- Grippers bolt to this plate under a robot's wrist.
- Datum: the reducer's output face and axis; the tool's side looks away from it.
- Reducer: spigot 30 mm across and 3 mm high, eight M6 threads on a 64 mm circle, a 5 mm dowel hole 32 mm out, midway between two of the threads.
- An O-ring of 1.5 mm cord seals at the end of the spigot.
- The reducer's 89 mm body ends 1 mm behind the datum. A notch in its rim, for a 6 mm pin centred 46 mm out, marks the axis's zero: there it stands 162° clockwise from the dowel hole, seen from the tool's side.
- Tool side to ISO 9409-1-63-4-M6: four M6 on 63 mm, a 40 mm H7 centre, a 6 mm H7 pin hole.
- A key must reach a screw on the axis, and grease goes in the same way.
- Load: 15 kg, 137 N m of peak torque; tools changed often.
- Yearly: 300.

Two screw patterns of almost the same diameter have to share one plate. Turning the reducer's eight screws by 22.5° against the tool's threads puts them 12.4 mm apart. That leaves 12.4 - 5.5 - 3 = 3.9 mm of steel between a counterbore and a thread.

The plate is 16 mm thick. The heads sink 7 mm, so the tool sits flat, and the tool's threads still get 10 mm. With a cautious 10 kN each, the screws hold 8 x 10 x 0.12 x 32 = 307 N m by friction, over twice the peak.

C45 keeps its threads and centre through many tool changes, which aluminium would not. It is turned, drilled and reamed, then blackened, since paint would spoil the seats.

The spigot's seat is 4.2 mm deep and leaves 1.2 mm for the O-ring. An M10 hole on the axis takes key and grease, and is plugged. At 92 mm the rim passes the reducer's body, so it can carry the matching notch for the zero pin.

The part in CadQuery (millimetres):

```python
"""Tool flange."""

import math
import cadquery as cq

PITCH = {3: 0.5, 4: 0.7, 5: 0.8, 6: 1.0, 8: 1.25, 10: 1.5, 12: 1.75, 16: 1.5, 20: 1.5}
CLEAR = {3: 3.4, 4: 4.5, 5: 5.5, 6: 6.6, 8: 9, 10: 11, 12: 13.5}
TAP_RUN = 3  # pitches drilled beyond a blind thread
DRIVEN = 0.03  # off the hole that a pin is driven into
ZERO_PIN = 6  # it passes through the notches of plate and reducer at the axis's zero
CORD_GAP = 1.2
WAVE_SPIGOT = 30
WAVE_SPIGOT_H = 3
TOOL_D, TOOL_T = 92, 16
NOTCH_AT = (TOOL_D / 2 * math.cos(math.radians(18)), TOOL_D / 2 * math.sin(math.radians(18)))
TOOL_CIRCLE, TOOL_RECESS, TOOL_SEAT = 63, (40, 6), (WAVE_SPIGOT, WAVE_SPIGOT_H + CORD_GAP)

TOOL = [
    (WAVE_SPIGOT / 2, 0.5),
    (WAVE_SPIGOT / 2 + 0.5, 0),
    (TOOL_D / 2 - 0.6, 0),
    (TOOL_D / 2, 0.6),
    (TOOL_D / 2, TOOL_T - 0.6),
    (TOOL_D / 2 - 0.6, TOOL_T),
    (TOOL_RECESS[0] / 2 + 0.5, TOOL_T),
    (TOOL_RECESS[0] / 2, TOOL_T - 0.5),
    (TOOL_RECESS[0] / 2, TOOL_T - TOOL_RECESS[1]),
    (0, TOOL_T - TOOL_RECESS[1]),
    (0, TOOL_SEAT[1]),
    (WAVE_SPIGOT / 2, TOOL_SEAT[1]),
]

body = cq.Workplane("XZ").polyline(TOOL).close().revolve(360, (0, 0), (0, 1))

# Threads are plain, at their major diameter.
result = (
    body.copyWorkplane(cq.Workplane("XY", origin=(0, 0, TOOL_T)))
    # taps
    .polarArray(TOOL_CIRCLE / 2, 45, 360, 4)
    .cboreHole(6 - PITCH[6], 6, 10, depth=10 + TAP_RUN * PITCH[6])
    # dowel
    .pushPoints([(TOOL_CIRCLE / 2, 0)])
    .hole(6, 7)
    # screw holes
    .polarArray(64 / 2, 22.5, 360, 8)
    .cboreHole(CLEAR[6], 11, 7)
    # a key reaches the motor's end screw through it
    .pushPoints([(0, 0)])
    .hole(10)
    # its dowel is driven in here, and the head enters the reducer's output
    .pushPoints([(-32, 0)])
    .hole(5 - DRIVEN)
    # notch
    .pushPoints([NOTCH_AT])
    .hole(ZERO_PIN)
)
```
